Each pair of hub-motor wheels on a 40 kg robot needs a support under the body. Take the axle line and the centreline as datum. The wheels' fixed axles bolt on at y ±106, facing outward, each with a 15.9 mm spigot and four M5 threads on a 36 mm circle; tyre middles are 38 mm further out. The body's underside is 97 mm above. It offers M5 threads at y ±80, at the axle and 24 mm before and behind it, and M6 screws at y ±42, 16 mm behind and 24 mm ahead. Cable sockets 17 mm across come down at y ±64. A kerb pushes each wheel back with 2.1 kN. The floor is 70 mm below the axle. Wet, salty sites; 300 a year.

One yoke for both wheels keeps the axles in line without a welding jig. It is laser-cut from 8 mm 5052, bent twice, drilled in a jig and powder coated. The inside bend radius is 12 mm, 1.5 times the thickness, so the sheet doesn't crack.

- The legs are 72 mm wide at the top. The kerb bends each one there with 2.1 kN × 89 mm = 187 N m, or 27 MPa on 8 × 72² / 6.
- The wheel's middle is 42 mm outside the leg's, so the kerb also twists the leg by 88 N m. By the axle's screws it is about 60 mm wide: 3 × 88,000 / (60 × 8²) = 69 MPa in shear, where the alloy yields at about 110.
- Below the axle the leg ends after 27 mm, rounded, which leaves 43 mm above the floor.
- Six M5 holes spread the moment over the body's threads. The 16 mm bore centres the axle, so its screws only clamp. It is masked from the powder, which at 0.06 to 0.08 mm a side would take up the spigot's 0.1 mm of play, and is greased against the salt when the axle goes in.
- Two 20 mm holes let the cable sockets through.

CAD program (CadQuery, mm):

```python
"""Axle bracket."""

import cadquery as cq

AXLE_X, AXLE_Z = (-174, 182), 70
TUB_Z = 167
RAIL_Y = 80
RAIL_PITCH = 24
LEG_T, LEG_R, LEG_Y, LEG_W, LEG_END_R = 8, 12, 106, 72, 27
MOUNT_X, MOUNT_PITCH, PILLAR_Y, GLAND_Y = 178, 40, 42, 64
AXLE_BOLTS = 36

CLEARANCE = {2.5: 2.9, 3: 3.4, 4: 4.5, 5: 5.5, 6: 6.6}

BRACKET_H, BRACKET_SHIFT = TUB_Z - AXLE_Z, MOUNT_X - AXLE_X[1]
AXLE_PILOT = 16


def arch(half_width, height, r):
    """A block standing on the leg ends, its two upper edges rounded."""
    return (
        cq.Workplane("XY", origin=(0, 0, -LEG_END_R))
        .rect(LEG_W, 2 * half_width)
        .extrude(height + LEG_END_R)
        .edges("|X and >Z")
        .fillet(r)
    )


def make_axle_bracket():
    """A yoke under the robot's body, with a hub motor on each leg. The origin is on the axle line, at the centreline; z points up, and -x is ahead"""
    side_view = (
        cq.Workplane("XZ")
        .polyline([
            (LEG_END_R - 2, -LEG_END_R),
            (LEG_W / 2, BRACKET_H - 40),
            (LEG_W / 2, BRACKET_H + 1),
            (-LEG_W / 2, BRACKET_H + 1),
            (-LEG_W / 2, BRACKET_H - 40),
            (-LEG_END_R + 2, -LEG_END_R),
        ])
        .close()
        .extrude(LEG_Y + 1, both=True)
        .edges("|Y").edges(">>Z[1]").fillet(40)
        .edges("|Y and <Z").fillet(22)
    )
    bracket = (
        arch(LEG_Y, BRACKET_H, LEG_R + LEG_T)
        .cut(arch(LEG_Y - LEG_T, BRACKET_H - LEG_T, LEG_R))
        .intersect(side_view)
    )
    # holes in the top
    bracket = (
        bracket
        .faces(">Z").workplane(origin=(0, 0, 0))
        .rarray(RAIL_PITCH, 2 * RAIL_Y, 3, 2)
        .hole(CLEARANCE[5], LEG_T)
        .faces(">Z").workplane(origin=(BRACKET_SHIFT, 0, 0))
        .rarray(MOUNT_PITCH, 2 * PILLAR_Y, 2, 2)
        .hole(CLEARANCE[6], LEG_T)
        .faces(">Z").workplane(origin=(0, 0, 0))
        .pushPoints([(0, -GLAND_Y), (0, GLAND_Y)])
        .hole(20, LEG_T)
    )
    # holes through both legs
    return (
        bracket
        .faces(">Y").workplane(origin=(0, 0, 0))
        .polarArray(AXLE_BOLTS / 2, 45, 360, 4)
        .hole(CLEARANCE[5])
        .faces(">Y").workplane(origin=(0, 0, 0))
        .hole(AXLE_PILOT)
    )


result = make_axle_bracket()
```
